This part insulates a 785 V heating element from the earthed metal tub round it, on the roof, both long sides and one end.

- Datum: middle of the tub's flat roof; depths run toward the open mouth.
- Tub: the end wall to be covered is 65.2 mm away at the roof and leans out 2°; the corner between them is rounded to 1.5 mm. Four toes, 3 mm high, stand 19 mm either side of the centreline to locate the part.
- Other end: stays open for two leads; their grommets reach in to 63.6 mm from the middle.
- Element: live metal comes within 2.4 mm of the roof and reaches 16.7 mm out from the centreline. It must keep 2 mm of cement between itself and this part.
- Two ceramic feet stand on the part, 36.8 mm long and 2.2 mm thick, with fully rounded ends.
- A silicone layer lies at a depth of 18.9 to 19.9 mm; the rim must end in it. A flat mica lid takes up the layer's last 0.4 mm, from a depth of 19.5 mm, and reaches over both long sides; their rims must stop short of it.
- Cement is poured on both sides. Steady heat 160 °C.
- 20,000 a year.

Flexible mica sheet insulates at this heat and can be thin: 0.4 mm leaves 2.0 mm of cement beside and above the live metal. It is cut flat on a steel-rule die, then folded hot over a form.

The floor is 34.6 mm wide between the folds. With the folds, the trough stands about 0.3 mm clear of the toes on each side. The inside fold radius is 1.1 mm, which matches the rounded ends of the ceramic feet, so the feet centre themselves.

The sides and the end flap lean out 2°; the flap lies on the tub's end wall. All stand 19.4 mm high, so the rim ends 0.5 mm into the silicone, and the long sides stop 0.1 mm short of the lid. That is too little: die and fold hold this height to about ±0.3 mm, and sides more than 0.1 mm too tall hold the lid up. `LINER_H` must come down to 19.2 mm, midway between the cement at 18.9 mm and the lid at 19.5 mm, which leaves 0.3 mm either way. The sides stop 63.5 mm from the middle at the lead end, just short of the grommets. The corners at the flap are left open, so the blank needs no overlaps.

The model, in FreeCAD:

```python
"""Liner."""

import FreeCAD as App
import Part
from FreeCAD import Vector
from math import cos, radians, sin, tan

HEIGHT = 30
BODY_L = 138
DRAFT = 2
SLOPE = tan(radians(DRAFT))
FIN_H = 6
WALL = 3
ROOF = 2
INSIDE_R = 1.5
ROOF_Z = HEIGHT - FIN_H - ROOF
ROOM_L = BODY_L - 2 * WALL
MICA_T, FOLD_R = 0.4, INSIDE_R  # the folds' outside radius
LINER_L, LINER_W, LINER_H = 127, 34.6, 19.4  # the trough's sides and flat floor; its rim stands in the seal
FOLD_SETBACK = FOLD_R * tan(radians(45 - DRAFT / 2))
FLAP_X = ROOM_L / 2 - ROOF_Z * SLOPE  # its flap lies on the end wall


def make_fold(start, reach, length):
    """A strip of floor from x = start that folds up into a leaning wall, centred on y."""
    y = -length / 2
    folds, feet, rims = [], [], []
    for inset in (0, MICA_T):
        radius = FOLD_R - inset
        centre_x = reach - inset - radius * tan(radians(45 - DRAFT / 2))
        a, b, c = [Vector(centre_x + radius * cos(radians(angle)), y, FOLD_R + radius * sin(radians(angle)))
                   for angle in (-90, -45 - DRAFT / 2, -DRAFT)]
        foot = Vector(start, y, inset)
        rim = Vector(reach - inset + (LINER_H - inset) * SLOPE, y, LINER_H)
        folds.append([Part.LineSegment(foot, a).toShape(), Part.Arc(a, b, c).toShape(), Part.LineSegment(c, rim).toShape()])
        feet.append(foot)
        rims.append(rim)
    outside, inside = folds
    profile = Part.Wire(outside + [Part.LineSegment(*rims).toShape()] + inside[::-1] + [Part.LineSegment(*feet).toShape()])
    return Part.Face(profile).extrude(Vector(0, length, 0))


def make_liner():
    """A folded mica trough that lies on its floor, with a flap across the far end."""
    side = make_fold(0, LINER_W / 2 + FOLD_SETBACK, LINER_L)
    left = side.rotated(Vector(0, 0, 0), Vector(0, 0, 1), 90)
    right = side.rotated(Vector(0, 0, 0), Vector(0, 0, 1), -90)
    flap = make_fold(LINER_L / 2, FLAP_X, LINER_W)
    return left.multiFuse([right, flap]).removeSplitter()


result = make_liner()
Part.show(result)
```
